A transceiver module is held in its cage by a boss on a rocking lever. Design that lever. Origin on its pivot axis; mm ahead (+) or behind (-), and above or below.
- Cage: bears on a shoulder at -4.6 with 90 N; boss 0.65 proud of the cover, whose face is 0.25 below the axis.
- Cover window: 1.8 wide, -6.5 to -4.1.
- Body: walls 6.7 apart; pivot seats beyond them 1.7 long, floor 0.825 below; outside x ±5.6, room only for 1.0 diameter, under lips staked over the pins 0.525 above.
- Handle crank: 0.8 wire, axle at +3.4, 0.15 below; throw 1.3, turning from 10° to 100° above forward; must sink the boss below the cover.
- Fixed rib: 3.6 wide, +1.4 to +3.1, up to 1.3 above.
- Return spring: presses down at +4.9, 1.5 above.
- Optics: two 4.0 flanges, -5.6 to -5.1, axes x ±3.125, 4.6 below.
- 500,000 a year.

The 90 N pull goes from the shoulder to the pivot, so the pins are sized first. Roots of 1.6 mm carry 45 N each about 0.7 mm out, which is 80 MPa in bending. Their ends step down to 1.0 mm to fit the outer room.

Die-cast zinc gives pins, boss and cam in one shot. The parting runs through the pins and there is no undercut.

The crank works on a face that falls forward at 12°. It touches this face when shut and rocks the lever about 13.5°, which takes the boss 0.4 mm below the cover. A round toe meets the spring, so contact stays smooth as the lever tilts. A slot 3.9 mm wide clears the rib.

The boss is 1.45 mm wide at its foot and 1.15 mm at its top, so it finds the window. Its rear is a 45° ramp that lifts the cage's tongue on entry. The tail narrows to 2.6 mm at its end, to sink between the two flanges.

The model, in FreeCAD:

```python
"""Latch lever. Origin on the axis of its pins."""

from math import cos, radians, sin, sqrt, tan
import FreeCAD as App
import Part
from FreeCAD import Vector

HEIGHT = 8.5
STOP_Y = 47.5
SHOULDER_Y = 45
BOSS_H = 0.65
PLAY = 0.15
T = 0.15
DECK_Z = HEIGHT - T - PLAY
TONGUE_Z = 10.4 - T / 2
WING_Y = (51.4, 53.8)
PIVOT_Y, PIVOT_Z = 49.6, 8.75
PIN_D, PIN_SPAN, PIN_END_D, PIN_END_SPAN = 1.6, 9, 1, 12.6  # the root bears the pull, the end lies under a staked lip
WIRE_D = 0.8
AXLE_Y = 53
ARM_Y = 56.3
AXLE_Z = DECK_Z + WIRE_D / 2
THROW = 1.3
CRANK_REST = 10
LEVER_W, LEVER_BACK, LEVER_TOP_Z, TOE_W = 6.4, (49.3, 9.85), 10.15, 5.4
TAIL_TIP_W, TAIL_Y, TAIL_Z = 2.6, (43.1, 44.4), (7.35, DECK_Z)
KNUCKLE, CAM_Y, CAM_SLOPE, TOE_Y = (51.1, 9.2), 52.7, 12, 54.5  # the cam face falls from CAM_Y to the round toe, on which the return spring lies
CAM_Z = AXLE_Z + (THROW * sin(radians(CRANK_REST + CAM_SLOPE)) + WIRE_D / 2) / cos(radians(CAM_SLOPE)) + (AXLE_Y - CAM_Y) * tan(radians(CAM_SLOPE))
HEEL_Z = CAM_Z - (TOE_Y - CAM_Y) * tan(radians(CAM_SLOPE))
TOE_R = (TONGUE_Z - T / 2 - HEEL_Z) / (1 + 1 / cos(radians(CAM_SLOPE)))
TOE_Z = TONGUE_Z - T / 2 - TOE_R
BOSS_W, BOSS_TOP_W, BOSS_TIP_W, RAMP_Y = 1.45, 1.15, 0.45, (43.25, 44.2)  # its leaning sides find the cover's window
NOSE_Y = ARM_Y - WIRE_D / 2
CHANNEL_Y = (49.4, 50.4, 51)
RIB_W = 3.6


def prism(points, direction):
    """The closed polygon through the points, extruded along the direction."""
    return Part.Face(Part.makePolygon(points + points[:1])).extrude(direction)


def symmetric(half):
    """The closed outline whose right half is given, from its rear end to its front; the left half mirrors it."""
    points = half + [(-x, y) for x, y in reversed(half)]
    return [Vector(x, y, 0) for x, y in points]


boss = prism(
    [
        Vector(-BOSS_W / 2, y, z)
        for y, z in [(RAMP_Y[0], TAIL_Z[1]), (SHOULDER_Y, TAIL_Z[1]), (SHOULDER_Y, HEIGHT + BOSS_H), (RAMP_Y[1], HEIGHT + BOSS_H)]
    ],
    Vector(BOSS_W, 0, 0),
)
boss = boss.common(
    prism(
        symmetric([(BOSS_TIP_W / 2, RAMP_Y[0]), (BOSS_W / 2, RAMP_Y[1]), (BOSS_W / 2, SHOULDER_Y)]),
        Vector(0, 0, 2 * HEIGHT),
    )
)
boss = boss.common(
    prism(
        [
            Vector(-BOSS_W / 2, 0, TAIL_Z[1]),
            Vector(BOSS_W / 2, 0, TAIL_Z[1]),
            Vector(BOSS_TOP_W / 2, 0, HEIGHT + BOSS_H),
            Vector(-BOSS_TOP_W / 2, 0, HEIGHT + BOSS_H),
        ],
        Vector(0, STOP_Y, 0),
    )
)

# tail, hub, cam face and toe
toe_back_y = TOE_Y - sqrt(TOE_R**2 - (LEVER_TOP_Z - TOE_Z) ** 2)
underside = [
    Vector(-LEVER_W / 2, y, z)
    for y, z in [(TAIL_Y[0], TAIL_Z[0]), (PIVOT_Y, TAIL_Z[0]), KNUCKLE, (CAM_Y, CAM_Z), (TOE_Y, HEEL_Z), (TOE_Y, TOE_Z - TOE_R)]
]
top = [
    Vector(-LEVER_W / 2, y, z)
    for y, z in [(toe_back_y, LEVER_TOP_Z), (KNUCKLE[0], LEVER_TOP_Z), LEVER_BACK, (PIVOT_Y - 1.4, TAIL_Z[1]), (TAIL_Y[0], TAIL_Z[1])]
]
toe = Part.Arc(underside[-1], Vector(-LEVER_W / 2, TOE_Y + TOE_R, TOE_Z), top[0]).toShape()
profile = Part.Wire(Part.makePolygon(underside).Edges + [toe] + Part.makePolygon(top + underside[:1]).Edges)
lever = Part.Face(profile).extrude(Vector(LEVER_W, 0, 0))
lever = lever.common(
    prism(
        symmetric([
            (TAIL_TIP_W / 2, TAIL_Y[0]), (TAIL_TIP_W / 2, TAIL_Y[1]),
            (LEVER_W / 2, TAIL_Y[1]), (LEVER_W / 2, WING_Y[1]),
            (TOE_W / 2, WING_Y[1]), (TOE_W / 2, NOSE_Y),
        ]),
        Vector(0, 0, 2 * HEIGHT),
    )
)
channel = Part.makeBox(
    RIB_W + 2 * PLAY,
    CAM_Y - CHANNEL_Y[2] + PLAY,
    2 * HEIGHT,
    Vector(-RIB_W / 2 - PLAY, CHANNEL_Y[2] - PLAY, 0),
)
upright = [e for e in channel.Edges if abs(e.tangentAt(e.FirstParameter).z) > 0.5]
lever = lever.cut(channel.makeFillet(PLAY, upright))  # clears the body's rib
for diameter, width in ((PIN_D, PIN_SPAN), (PIN_END_D, PIN_END_SPAN)):
    lever = lever.fuse(
        Part.makeCylinder(diameter / 2, width, Vector(-width / 2, PIVOT_Y, PIVOT_Z), Vector(1, 0, 0))
    )
lever = lever.fuse(boss).removeSplitter()

result = lever.translated(Vector(0, -PIVOT_Y, -PIVOT_Z))
Part.show(result)
```
